Two parallel roller chains turn round at the idle end of a pallet conveyor. Design the shaft that carries their sprockets. All places are measured from its middle, to both sides.

- Sprockets: 20 mm bore, each driven by a 6 x 6 x 25 key centred at 115. Their teeth must stand in line, or the pallets between the chains run skew.
- Bearings: 20 mm bore inserts from 177 to 208, with their balls at 195, held by set screws.
- End plates: a 24 mm hole, from 210 to 222. People can touch their outer faces, so nothing that turns may stand out there.
- Load: in a jam, the chain pulls each sprocket (at 105) with 500 N.
- Speed: 20 rpm, in steps.
- 60 a year, in dry workshop air.

Bearings and sprockets both have 20 mm bores, so a straight 20 h7 shaft needs no steps. Ground C45 bar comes at that size. It is cut to 436 mm, its ends are chamfered by 1 mm for the bearings, and it is blackened. The ends stop 4 mm inside the plates' outer faces, so nothing turns outside them.

Both keyways are 6 wide, 25 long and 3.5 deep. They are milled in line in one clamping, so both sprockets take the same angle.

The worst bending comes from 500 N at 90 mm from the bearing: 45 N m. With the keyway cut away, about 640 mm³ of section modulus is left, which gives 70 MPa. That is far below what C45 yields at, so 20 mm is enough.

The model, in OpenSCAD:

```openscad
// Tension shaft.

$fn = 96;

CONV_W = 420;
KEY_Y = [-115, 115];

start = -CONV_W / 2 - 8;
end = CONV_W / 2 + 8;

// 20 h7, with DIN 6885 keyways in line.
module conveyor_shaft() {
    rotate_extrude()
        polygon([
            [0, start], [9, start], [10, start + 1],
            [10, end - 1], [9, end], [0, end]
        ]);
}

module keyways(at, floor_x, w = 6, l = 25) {
    for (z = at)
        hull()
            for (side = [-1, 1])
                translate([floor_x, 0, z + side * (l - w) / 2])
                    rotate([0, 90, 0])
                        cylinder(d = w, h = 11 - floor_x);
}

difference() {
    conveyor_shaft();
    keyways(KEY_Y, 6.5);
}
```
